- Carries the roller arm of one fork. The arm turns 56° on it at each lift.
- Datum: the fork's middle; all distances to each side.
- Arm: two bushes of 20 mm bore, 15 long, from 49.5 to 64.5.
- Ribs: 12 thick, from 68 to 80, with 20 mm holes. A set screw M6 can press on the pin through each rib from below.
- The fork's outer face is at 85. Nothing may stand out, since the pallet's opening is close. Round the hole, the outer sheet is cut away 30 mm wide.
- Load: 22.7 kN from the arm, shared by both ends.
- The pin must neither wander nor turn, and must come out for service.
- 400 a year.

Each end bends like a short beam: 11.35 kN over the 17 mm between the middles of bush and rib makes 193 N m. On a 20 mm pin that is 248 MPa, with every lift a new cycle, so I choose 42CrMo4.

The pin is turned 19.94 in diameter, a running fit, and 169 long, which puts each end half a millimetre inside the fork when the pin is centred. The bushes press on it with 38 MPa and rub, so it is induction-hardened between the ribs and ground. The ends stay soft, and the set screws can bite there and stop it from turning.

I cut a groove for a circlip at each end, 1.3 wide and 19 in diameter, starting 81 from the middle. That is 1 mm outside each rib and beyond the bending load, so the notch costs no strength. With the clip's 0.1 mm of play in its groove, the pin can slide 1.1 mm, and an end would then stand 0.6 mm out of the fork. So the pin must be centred before the set screws are tightened; set with thread lock, they hold it there.

The model, in build123d:

```python
"""Pivot pin. A circlip outside each rib keeps it in its place, and two set screws on its soft ends keep it from turning.

Z runs along the pin from one end; the fork's middle is at z = 84.5.
"""

from build123d import *

RUN = 0.06  # play of a running fit, off the shaft
FORK_W = 170
FORK_T = 5
ARM_PIN = 20
CIRCLIP_D = 19
CIRCLIP_T = 1.2
CIRCLIP_PLAY = 1


def turned(profile):
    """A profile of (diameter, z) revolved about Z."""
    with BuildPart() as part:
        with BuildSketch(Plane.XZ):
            Polygon(*((d / 2, z) for d, z in profile), align=None)
        revolve(axis=Axis.Z)
    return part.part


def bar(d, length, edge=1):
    """The profile of a plain pin."""
    return [(0, 0), (d - 2 * edge, 0), (d, edge), (d, length - edge), (d - 2 * edge, length), (0, length)]


CIRCLIP_X, PIVOT_L = FORK_W / 2 - FORK_T + CIRCLIP_PLAY, FORK_W - 1
PIVOT_PIN = bar(ARM_PIN - RUN, PIVOT_L, 0.5)
PIVOT_GROOVES = [(PIVOT_L / 2 + z, CIRCLIP_T + 0.1, CIRCLIP_D) for z in (CIRCLIP_X, -CIRCLIP_X - CIRCLIP_T - 0.1)]


def groove(start, width, d, to):
    """From the diameter d of its floor to the diameter to."""
    add(turned([(d, start), (to, start), (to, start + width), (d, start + width)]), mode=Mode.SUBTRACT)


with BuildPart() as part:
    add(turned(PIVOT_PIN))
    for ring in PIVOT_GROOVES:
        groove(*ring, ARM_PIN + 1)

result = part.part
```
